Please design the plate that closes the lower end of a gripper's frame. Datum: its upper face, on the hand's axis; mm.

- Two 12 mm guide rods at (8, ±85) end 12.2 below the datum. They must stay parallel, so that the carriage on them runs freely.
- A post's toe stands on the upper face, with an M8 thread at (80, 0).
- Two bracket arms, at 120° and 240°, are 25 wide and 11 thick. They start 19 from the axis, with their tops 10 below the datum. Each has 6.6 holes at radii 26 and 39, and at radius 50 a 7 hole, through which a driver must reach a screw above the plate. One arm can pull radially with 3.8 kN.
- Crank plates swing past, in to radius 43. They lie 14.7 to 24.7 either side of each arm's centre line, and 24.7 to 34.7 either side of the x axis. A 10 mm tie joins the pair astride the x axis; it comes in to radius 53, where its top is 22.8 below the datum.
- A moving carriage stops on a ring of 66 by 82 on top, with 4 kN.

Dry chips, indoors. 120 a year.

The plate must follow the rods and still take 3.8 kN from an arm. I mill it from 6061-T6: a 25 mm thick disc of 57 mm radius, with 12 mm wings to the rods and the toe.

The rod bores are 12.04 mm, so the rods alone locate the plate. Everything else has play: a 9 mm hole for the toe's M8, and 0.4 mm on each side of the arms.

The arms lie in pockets from below, under a 10 mm floor with two M6 threads each. Two M6 at about 10 kN and a friction coefficient of 0.12 hold only 2.4 kN, so each arm also gets an 8 mm dowel at radius 50. Its hole is reamed together with the arm once the carriage runs freely, so the dowel fixes the arm where it has come to lie. Until then the plate has only a 7 mm pilot hole there, which lets the driver through; the model shows the hole as reamed.

Slots for the cranks start at 36 mm radius, 7 mm short of their nearest approach, with 2 mm outside each plate. Under the toe's wing the disc is cut back to 49 mm from the axis, 4 mm short of the tie.

The model, in CadQuery:

```python
"""Base plate. z = 0 is its underside; the brief's datum, the upper face, is z = 25.

BASE_Z and ARM_Z are heights in the whole gripper; only their difference counts here.
"""

import math
import cadquery as cq


def polar(radius, angle):
    return radius * math.cos(math.radians(angle)), radius * math.sin(math.radians(angle))


CLEARANCE = {2: 2.4, 3: 3.4, 4: 4.5, 5: 5.5, 6: 6.6, 8: 9, 10: 11}
LEAD_IN = 0.5
SLIP = 0.04  # added to the bore that slides onto a rod
DOWEL_GRIP = 0.02  # off the reamer, in the piece that keeps a dowel
BASE_Z, BASE_H = 198, 25
THUMB, FINGERS = 0, (120, 240)
UNITS = (THUMB, *FINGERS)
FINGER_W, THUMB_W = 25, 45
PLATE_T = 10
WASHER_T = 2
END_PLAY = 0.2
TOE_SCREW = (80, 0)
LAP_SCREWS = [(50, 0), (61, 0)]
ARM_R, ARM_Z, ARM_T = 19, 202, 11
ARM_SCREWS = [(26, 0), (39, 0)]
BASE_DOWEL = LAP_SCREWS[0]
BASE_DOWEL_D = 8
ROD_D = 12
ROD_X = 8
ROD_Y = 85
RODS = [(ROD_X, -ROD_Y), (ROD_X, ROD_Y)]
BASE_R, BASE_WING_T, BASE_WING_R, BASE_EAR, BASE_FLAT, BASE_ROOT_R = 57, 12, 11, (89, 20), 49, 10
SLOT_R, SLOT_PLAY, SLOT_CORNER = 36, 2, 5.5  # the cranks pass here when the hand closes
BASE_FLOAT, ROD_BORE = 0.4, ROD_D + SLIP  # beside each arm; round each rod


def width_of(unit):
    return THUMB_W if unit == THUMB else FINGER_W


def span(width):
    """The distance between the two plates that straddle a carrier of this width."""
    return width + 2 * (WASHER_T + END_PLAY)


def block(x, y, z, r=0):
    """A block between these limits, its upright edges rounded with r."""
    body = cq.Workplane("XY", origin=(x[0], y[0], z[0])).box(
        x[1] - x[0], y[1] - y[0], z[1] - z[0], centered=False
    )
    return body.edges("|Z").fillet(r) if r else body


def is_rim(edge, d):
    return edge.geomType() == "CIRCLE" and abs(edge.radius() - d / 2) < 1e-3


wings, slot = BASE_H - BASE_WING_T, ARM_Z + ARM_T - BASE_Z

# disc with a wing out to each rod
upper = (
    cq.Workplane("XY", origin=(0, 0, wings))
    .circle(BASE_R)
    .extrude(BASE_WING_T)
    .union(
        cq.Workplane("XY", origin=(ROD_X, 0, wings))
        .slot2D(2 * (ROD_Y + BASE_WING_R), 2 * BASE_WING_R, 90)
        .extrude(BASE_WING_T)
    )
    .edges("|Z")
    .filter(lambda e: 50 < abs(e.Center().y) < 60)
    .fillet(BASE_ROOT_R)
)
part = cq.Workplane("XY").circle(BASE_R).extrude(wings).union(upper)

# slots for the cranks, and room for the arms
for unit in UNITS:
    inner = BASE_EAR[1] if unit == THUMB else FINGER_W / 2 + BASE_FLOAT
    outer = span(width_of(unit)) / 2 + PLATE_T + SLOT_PLAY
    cutters = [
        block((SLOT_R, 2 * BASE_R), across, (0, BASE_H), SLOT_CORNER)
        for across in ((inner, outer), (-outer, -inner))
    ]
    if unit == THUMB:
        cutters.append(block((BASE_FLAT, 2 * BASE_R), (-outer, outer), (0, wings)))
    else:
        cutters.append(block((SLOT_R, 2 * BASE_R), (-inner - SLOT_CORNER, inner + SLOT_CORNER), (0, slot)))
        cutters.append(block((ARM_R - SLOT_CORNER, 2 * BASE_R), (-inner, inner), (0, slot), SLOT_CORNER))
    for cutter in cutters:
        part = part.cut(cutter.rotate((0, 0, 0), (0, 0, 1), unit))

# ear for the toe screw
ear = block((SLOT_R, BASE_EAR[0]), (-BASE_EAR[1], BASE_EAR[1]), (wings, BASE_H))
part = part.union(ear.edges("|Z and >X").fillet(BASE_ROOT_R))

# holes
dowel_bore = BASE_DOWEL_D - DOWEL_GRIP
part = (
    part.faces(">Z")
    .workplane(origin=(0, 0, BASE_H))
    .pushPoints(RODS)
    .hole(ROD_BORE)
    .pushPoints([TOE_SCREW])
    .hole(CLEARANCE[8])
    .pushPoints([polar(at[0], unit) for unit in FINGERS for at in ARM_SCREWS])
    .hole(6)
    .pushPoints([polar(BASE_DOWEL[0], unit) for unit in FINGERS])
    .hole(dowel_bore)
)

# lead-ins: both ends of the rod bores, the lower end of the dowel holes
part = part.edges().filter(lambda e: is_rim(e, ROD_BORE)).chamfer(LEAD_IN)
part = (
    part.edges()
    .filter(lambda e: is_rim(e, dowel_bore) and abs(e.Center().z - slot) < 1e-3)
    .chamfer(LEAD_IN)
)

result = part
```
